A corkscrew is driven by a grip on top of its shaft, which people with weak wrists must be able to turn. Heights are from the top of the shaft's round collar, 10.6 mm across.
- The shaft ends in a chromed metal paddle, centred at 13.5 mm: an oval 50 × 17 mm, 5 mm thick in the middle and 1.5 mm at the tips, with two 3 mm holes 13 mm either side of the axis. A flat stem, 9.5 × 3.2 mm, joins it to the collar.
- At the end of its descent the grip's underside must land on the body's flat top, which has an 11 mm hole, and stop there.
- Screwing in takes 1 N·m; rough use reaches 3 N·m, both ways.
- Room: up to 30 mm high, 80 mm long, 45 mm thick.
- Matt black, to match the body. It gets wet.
- Quantity: 200,000 a year.

Weak wrists want leverage, so the grip is a long oval, 57.5 × 23.5 mm. At 1 N·m the fingers push with only 1000/57.5 = 17 N at each end.

I mould it in black ABS directly over the paddle. That needs no fastener, and the plastic that fills the two holes keys it to the metal. The paddle takes the twist over its whole length. The grip is 11.5 mm thick in the middle and thins toward the tips, following the paddle, so only about 1.5 to 4 mm of plastic covers it, least over the paddle's lower rim near the tips.

Below a crease from tip to tip, each face falls away more steeply toward the neck. The sides are drafted from the mid-plane, where the mould parts, and the edges of the faces are rounded at 0.5 mm.

The neck ends as an oval of 14 × 11.8 mm at the collar, where the mould shuts on round metal. It is larger than the 11 mm hole both ways, so it lands on the body and ends the descent.

CAD program (FreeCAD, mm):

```python
"""Knob. x = 0 at its middle, 13.5 above the collar's top; x runs down toward the collar, y along the grip, z through it."""

import FreeCAD as App
import Part
from FreeCAD import Vector
from math import cos, radians, sin, tan

DRAFT = 1
SLOPE = tan(radians(DRAFT))
PADDLE = (50, 17, 5, 1.5)  # carries the knob: length, height, thickness, thickness at the tips
STEM_W, STEM_T, STEM_TOP = 9.5, 3.2, -9  # a flat neck from the collar through the paddle
KEY_D, KEY_Y = 3, 13  # holes that key the knob
KNOB = (57.5, 23.5, 11.5, 4)  # length, height, thickness, thickness at the tips
KNOB_EDGE_R, KNOB_NECK_X = 0.5, 13.5
CREASE_X, FACET_ANGLE, FACET_R = 4.5, 14, 80  # below a crease from tip to tip, each face falls away more steeply
NECK = [(3, 30, 10.6), (9.5, 18.5, 11.2), (KNOB_NECK_X, 14, 11.8)]  # x, width, thickness


def ellipse(center, major, minor):
    return Part.Wire(Part.Ellipse(center + major, center + minor, center).toShape())


def with_mirror(half):
    return half.fuse(half.mirror(Vector(0, 0, 0), Vector(0, 0, 1)))


def oval(length, height, thickness, tip):
    """The upper half of an ellipse with drafted sides and domed faces."""
    lean = thickness * SLOPE
    crown = (thickness - tip) / 2
    dome_r = (length**2 / 4 + crown**2) / (2 * crown)
    # the sphere's poles lie along y, clear of the domed face
    dome = Part.makeSphere(dome_r, Vector(0, 0, thickness / 2 - dome_r), Vector(0, -1, 0))
    sections = [
        ellipse(Vector(0, 0, z), Vector(0, length / 2 - inset, 0), Vector(-(height / 2 - inset), 0, 0))
        for z, inset in [(0, 0), (thickness, 2 * lean)]
    ]
    return Part.makeLoft(sections, True).common(dome)


def rack_tang():
    """The paddle and its stem, about the middle of the knob."""
    r = STEM_T / 2
    y = STEM_W / 2 - r
    a = Vector(STEM_TOP, -y, -r)
    b = Vector(STEM_TOP, y, -r)
    c = Vector(STEM_TOP, y, r)
    d = Vector(STEM_TOP, -y, r)
    slot = Part.Wire([
        Part.LineSegment(a, b).toShape(),
        Part.Arc(b, Vector(STEM_TOP, y + r, 0), c).toShape(),
        Part.LineSegment(c, d).toShape(),
        Part.Arc(d, Vector(STEM_TOP, -y - r, 0), a).toShape(),
    ])
    stem = Part.Face(slot).extrude(Vector(KNOB_NECK_X - STEM_TOP, 0, 0))
    keys = [
        Part.makeCylinder(KEY_D / 2, 2 * PADDLE[2], Vector(0, key_y, -PADDLE[2]))
        for key_y in (KEY_Y, -KEY_Y)
    ]
    return with_mirror(oval(*PADDLE)).fuse(stem).cut(keys)


def knob_outside():
    tilt = radians(FACET_ANGLE)
    facet = Part.makeSphere(
        FACET_R,
        Vector(CREASE_X - FACET_R * sin(tilt), 0, KNOB[2] / 2 - FACET_R * cos(tilt)),
        Vector(0, -1, 0),
    )
    half = oval(*KNOB).common(facet)
    rim = [
        edge
        for face in half.Faces
        if not isinstance(face.Surface, Part.Sphere)
        for edge in face.Edges
        if edge.BoundBox.ZMin > KNOB_EDGE_R
    ]
    grip = with_mirror(half.makeFillet(KNOB_EDGE_R, rim))
    sections = [
        ellipse(Vector(x, 0, 0), Vector(0, width / 2, 0), Vector(0, 0, thickness / 2))
        for x, width, thickness in NECK
    ]
    neck = Part.makeLoft(sections, True, False, False, 8)
    return grip.fuse(neck)


outside, tang = knob_outside(), rack_tang()

result = outside.cut(tang)
Part.show(result)
```
